Design the roof of a soft gripper's vacuum chamber. Heights are from its joint with the lower half.

- Lower half: silicone rubber, 94 mm outside. A tongue for bonding stands 5 mm up, between 86 and 90 mm diameter, its outer face leaning in 0.7 mm.
- A threaded metal bush is held in the roof: 18 mm across from 1 to 15 mm, with a 36 mm hexagon flange from 6 to 10 mm. Its mouth is at 0.
- A 13.5 mm spigot stands on the bush from 15 to 21 mm and needs an airtight fit. A spanner hexagon starts at 23 mm.
- The chamber's soft floor, 4 mm thick, starts 36 mm below the joint. It must rise at least 25 mm, then be stopped without sealing off the air. It pushes with 400 N.
- Gripping pads surround the roof, 51.5 mm from the axis, and can lean in 2.4 mm at their tops.
- Parts reach 80 °C; 3,000 a year.

The roof must stay put while the floor moves. Bending stiffness goes with thickness cubed, so 23 mm of solid rubber is about 190 times as stiff as 4 mm. I make it silicone, for the heat and to bond with the lower half, and compression mould it round the primed bush.

Its underside sits 5 mm below the joint and stops the floor after 31 mm. A 16 mm well keeps the floor off the bush's mouth, and eight radial grooves, 3 mm wide and deep, stay open when it lands. Thick rubber cures slowly, so eight tapered holes, 10 mm wide and 17 mm deep, core it out; 6 mm remains above them. They take 80 of the 176 mm round their circle, so there the roof is about 100 times as stiff as the floor, which is still ample.

The port's lip is 12 mm and stretches 12.5% over the spigot. It stands in a low boss that ends 3 mm below the spanner hexagon.

The bonding groove leaves 0.3 mm round the tongue for adhesive. Outside, the wall tapers from 94 to 89 mm, which gives the pads more room toward their tops.

The part in build123d (millimetres):

```python
"""Cap: the chamber's roof, upright, with its joint to the lower half at Z = 40.

The insert is the threaded bush; the rod is the piece with the spigot and the spanner hexagon.
"""

import functools
import math
from build123d import *

ROOF_LINE_Z = 54
WITNESS = 0.15
HUB_R = 47
HUB_TOP_R = 44.5
HUB_H = 58
HUB_EDGE_R = 4
SEAM_Z = 40
SEAM_V = 0.1
WALL_T = 4  # wall of the lower half, on which the pads hinge
TONGUE_T, TONGUE_H = 2, 5  # stands in a groove of the cap, so that the whole bond lies above the hinge
BOND = 0.3  # room for adhesive round the tongue
BOSS_D = 18
BOSS_H = 2
PORT_D = 12  # its lip is stretched over the rod's spigot
PORT_LIP, PORT_FOOT_D = 3, 15  # below the lip the rubber stands clear of the rod's seat
CEILING_Z, CEILING_R, CEILING_SLOPE = 35, 30, 30
WELL_D = 16  # keeps the floor off the mouth of the insert
AIR_WAYS, AIR_WAY_W, AIR_WAY_H = 8, 3, 3  # grooves that stay open when the floor has landed
CORE_D, CORE_R, CORE_Z, CORE_DRAFT = 10, 28, 52, 2  # a cored hole on each groove shortens the cure
RUBBER_R = 1
INSERT_TOP = 55  # the rod's seat, a little way down the port
SOCKET_D, SOCKET_L = 18, 15
KEY_AF, KEY_H, KEY_Z = 36, 4, 46
PILOT_D, PILOT_H = 13, 1  # centres it in the mould
HEX_H = 8
HEX_Z = 63
SEAT_H = 7
CHAMFER = 0.5
EDGE = 0.3
STROKE = 15
SLEEVE_L = 23
FLAT_CONE = 15
BORE_R = HUB_R - WALL_T
HUB_LEAN = (HUB_R - HUB_TOP_R) / (HUB_H - SEAM_Z)
TONGUE_R = BORE_R + TONGUE_T
TONGUE_TOP = SEAM_Z + TONGUE_H
BOSS_TOP = HUB_H + BOSS_H
INSERT_Z = INSERT_TOP - SOCKET_L
WELL_Z = INSERT_Z + PILOT_H
SPRING_Z = HEX_Z + HEX_H
SLEEVE_Z = SPRING_Z + SEAT_H + STROKE
ROD_TOP = SLEEVE_Z + SLEEVE_L
UP = (Align.CENTER, Align.CENTER, Align.MIN)


def tan(degrees):
    return math.tan(math.radians(degrees))


def corners(sketch, *points):
    """The corners of a half section that lie at these (r, z)."""
    return [v for v in sketch.vertices() if any(math.dist((v.X, v.Y), p) < 0.01 for p in points)]


def corner_r(across_flats):
    return across_flats / 2 / math.cos(math.radians(30))


def hex_rim(across_flats, z0, z1, cone):
    """Half section of a hexagon's rim, upward, with its corners turned off."""
    face, tip = across_flats / 2 - 0.2, corner_r(across_flats) + 0.1
    rise = (tip - face) * tan(cone)
    return [(face, z0), (tip, z0 + rise), (tip, z1 - rise), (face, z1)]


def hex_bar(across_flats):
    with BuildPart() as bar:
        with BuildSketch():
            RegularPolygon(corner_r(across_flats), 6)
        extrude(amount=2 * ROD_TOP, both=True)
    return bar.part


def insert_lower():
    """Half section from the pilot up to the flange's corners."""
    pilot, socket = PILOT_D / 2, SOCKET_D / 2
    return [
        (pilot - EDGE, INSERT_Z), (pilot, INSERT_Z + EDGE), (pilot, WELL_Z), (socket - EDGE, WELL_Z), (socket, WELL_Z + EDGE), (socket, KEY_Z),
        *hex_rim(KEY_AF, KEY_Z, KEY_Z + KEY_H, FLAT_CONE)[:2],
    ]


def insert_upper():
    """Half section from the flange's corners up to the rod's seat."""
    socket = SOCKET_D / 2
    return [*hex_rim(KEY_AF, KEY_Z, KEY_Z + KEY_H, FLAT_CONE)[2:], (socket, KEY_Z + KEY_H), (socket, INSERT_TOP - EDGE), (socket - EDGE, INSERT_TOP)]


@functools.cache
def insert_blank():
    with BuildPart() as blank:
        with BuildSketch(Plane.XZ):
            Polygon((0, INSERT_Z), *insert_lower(), *insert_upper(), (0, INSERT_TOP), align=None)
        revolve(axis=Axis.Z)
        add(hex_bar(KEY_AF), mode=Mode.INTERSECT)
    return blank.part


@functools.cache
def roof():
    """The cap's form, with its insert's room still filled."""
    port, boss, well = PORT_D / 2, BOSS_D / 2, WELL_D / 2
    eave = (CEILING_R + (SEAM_Z - CEILING_Z) / tan(CEILING_SLOPE), SEAM_Z)
    inner, outer, top = BORE_R - BOND, TONGUE_R + BOND, TONGUE_TOP + BOND
    groove = [(inner, SEAM_Z), (inner, top), (outer - HUB_LEAN * (top - SEAM_Z), top), (outer, SEAM_Z)]
    line_r = HUB_R - HUB_LEAN * (ROOF_LINE_Z - SEAM_Z)
    with BuildPart() as cap:
        with BuildSketch(Plane.XZ) as half:
            Polygon(
                (0, WELL_Z), (well, WELL_Z), (well, CEILING_Z), (CEILING_R, CEILING_Z), eave, *groove,
                (HUB_R - SEAM_V, SEAM_Z), (HUB_R, SEAM_Z + SEAM_V), (HUB_TOP_R, HUB_H), (boss, HUB_H), (boss, BOSS_TOP),
                (port, BOSS_TOP), (port, BOSS_TOP - PORT_LIP), (PORT_FOOT_D / 2, INSERT_TOP), (0, INSERT_TOP),
                align=None,
            )
            fillet(corners(half, (HUB_TOP_R, HUB_H), (CEILING_R, CEILING_Z), eave), HUB_EDGE_R)
            fillet(corners(half, (well, CEILING_Z)), RUBBER_R)
            fillet(corners(half, *groove, (boss, HUB_H), (boss, BOSS_TOP), (port, BOSS_TOP)), CHAMFER)
            # Witness line under the roof's edge
            with Locations((line_r, ROOF_LINE_Z)):
                Circle(WITNESS)
        revolve(axis=Axis.Z)
        # Air grooves, from the well out to the rim of the chamber
        for k in range(AIR_WAYS // 2):
            with BuildSketch(Plane.YZ.rotated((0, 0, k * 360 / AIR_WAYS))):
                with Locations((0, CEILING_Z)):
                    RectangleRounded(AIR_WAY_W, 2 * AIR_WAY_H, RUBBER_R)
            extrude(amount=BORE_R, both=True, mode=Mode.SUBTRACT)
        # Cored holes
        depth = CORE_Z - CEILING_Z
        with BuildPart(mode=Mode.SUBTRACT) as pins:
            with Locations((0, 0, CEILING_Z)), PolarLocations(CORE_R, AIR_WAYS):
                Cone(CORE_D / 2, CORE_D / 2 - depth * tan(CORE_DRAFT), depth, align=UP)
            fillet(pins.edges().group_by(Axis.Z)[-1], 2 * RUBBER_R)
    return cap.part


@functools.cache
def make_cap():
    # No core as wide as the chamber can leave through the port, so the line round the hub is a bonded seam
    with BuildPart() as cap:
        add(roof())
        add(insert_blank(), mode=Mode.SUBTRACT)
    return cap.part


result = make_cap()
```
